Each claw of a climbing robot is shut by a spring at its crank's pivot, and a small actuator opens four at once.

- Torque: at least 40 N mm with the claw shut, at most 55 N mm when opened 83 degrees further.
- Room round the pivot: radius 7.1, width 4.4.
- Inner end: an arbor of radius 3.83 on the crank, with a 0.7 wide slot that runs in and hooks 150 degrees round the pin's boss at radius 2.4. With the crank open, the strip leaves the slot straight above the pivot, heading outboard; the crank shuts by turning its top outboard.
- Outer end: bears on a fixed, sloped face 14 to 21 mm above the pivot, 4.5 mm inboard of it at the foot and 3 mm at the top.
- It must go in from the side, without tools on the inner end.
- Outdoors in dry weather, with dust.
- Eight a robot, 80 a year. Show it fitted, with the crank 69 degrees from open.

A flat spiral suits a room that is wide but only 4.4 deep. The strip is stainless spring steel 301, 4.2 wide, which leaves 0.2 of side play, and 0.3 thick. At 54 N mm it sees 6 × 54 / (4.2 × 0.3²) = 857 MPa, which calls for hard strip, stress-relieved after winding.

The torque may rise by only 15 N mm over 83 degrees, so the strip must be long. Eleven half turns at 0.44 pitch give 183 mm of coil. The rise is then at most 1,890 × 1.45 / 183 = 15 N mm, and the outer bend and leg soften it a little more. The coils end at radius 6.8, inside the room.

The first 40 N mm must be wound in. With 4 mm of outer bend and a third of the leg, the strip counts as 193 mm, so the shut claw needs 40 × 193 / 1,890 = 4.08 radians, or 234 degrees, from the free form. Fully open, at 317 degrees, the spring gives 54 N mm. The model shows it loaded, 14 degrees short of shut, and is no shape to wind to: a spring made like that would give no torque at 69 degrees. Before any are made, the free form must be drawn, with the same strip wound 248 degrees less.

The inner end runs straight into the arbor and hooks back round the boss, so it slides in sideways but can't pull out. A straight 19 mm leg reaches the fixed face. The last bend is set so that the leg's tip just meets that face at 69 degrees.

The model, in build123d:

```python
"""Crank spring shut.

Drawn about the crank's pivot, whose axis is z, in the crank's own frame, which turns with it: "up" lies 69 degrees anticlockwise from y.
"""

from math import acos, cos, degrees, radians, sin
from build123d import *

HUB_DIAGONAL = 24
SKIRT_Z = 35
PIVOT_A = (27, 21)
SPIRAL_A = dict(width=4.2, thick=0.3, arbor=3.85, pitch=0.44, halves=11, leg=19, torque=40)
HOOK_R = 2.4
HOOK_WRAP = 150
TANG_BEND = 4.5
TANG_SLOT = 0.7
SKIRT_SEAT = (1.5, 7)  # depth and height of the fixed face's slope, on which the leg bears
SHUT = (69, 0)  # crank angles from fully open; the first is the one shown


def polar(length, angle, start=(0, 0)):
    return (start[0] + length * cos(radians(angle)), start[1] + length * sin(radians(angle)))


def turned(point, angle, shift=(0, 0)):
    x, y = point
    return (shift[0] + x * cos(radians(angle)) - y * sin(radians(angle)), shift[1] + x * sin(radians(angle)) + y * cos(radians(angle)))


def spiral_moves(spec, hand, last):
    """A spiral from the tip of its tang outward, as (length, 0) feeds and (radius, angle) bends; hand 1 winds anticlockwise."""
    first, bend = spec["arbor"] + TANG_SLOT / 2, TANG_BEND * spec["thick"]
    turn = acos((HOOK_R - bend) / (first - bend))
    moves = [(HOOK_R, hand * HOOK_WRAP), ((first - bend) * sin(turn), 0), (bend, hand * degrees(turn))]
    moves += [(first + k * spec["pitch"] / 2, hand * 180) for k in range(spec["halves"])]
    return moves + [(first + spec["halves"] * spec["pitch"] / 2, hand * last), (spec["leg"], 0)]


def strip_ends(moves):
    """Place and heading at the tang's tip, and after each move."""
    (_, wrap), _, (_, turn) = moves[:3]
    tip = 90 - wrap - turn
    ends = [(polar(HOOK_R, tip), tip + (90 if wrap > 0 else -90))]
    for size, angle in moves:
        at, heading = ends[-1]
        left = 90 if angle > 0 else -90
        ends.append((polar(size, heading + angle - left, polar(size, heading + left, at)) if angle else polar(size, heading, at), heading + angle))
    return ends


def strip_path(moves):
    with BuildLine() as path:
        for (size, angle), (at, heading) in zip(moves, strip_ends(moves)):
            JernArc(at, polar(1, heading), size, angle) if angle else PolarLine(at, size, heading)
    return path.wire()


def wound(spec, hand, gap, low, high):
    """The spiral whose last bend, between low and high, brings the tip of its leg to its seat."""
    for _ in range(30):
        last = (low + high) / 2
        low, high = (last, high) if gap(strip_ends(spiral_moves(spec, hand, last))[-1][0]) < 0 else (low, last)
    return spiral_moves(spec, hand, round(last, 1))


def crank_spiral(shut):
    """The spring in the crank's frame, at that crank angle from open; its leg bears on the fixed face."""
    gap = lambda r, z: r - SPIRAL_A["thick"] / 2 - HUB_DIAGONAL + SKIRT_SEAT[0] * (1 - (z - SKIRT_Z) / SKIRT_SEAT[1])
    return wound(SPIRAL_A, -1, lambda tip: gap(*turned(tip, -shut, PIVOT_A)), 90 - shut, 120 - shut)


spec = SPIRAL_A
moves = crank_spiral(SHUT[0])

(tip, heading), path = strip_ends(moves)[0], strip_path(moves)
with BuildPart() as spring:
    with BuildSketch(Plane(tip, x_dir=(0, 0, 1), z_dir=polar(1, heading))):
        Rectangle(spec["width"], spec["thick"])
    sweep(path=path)

result = spring.part
```
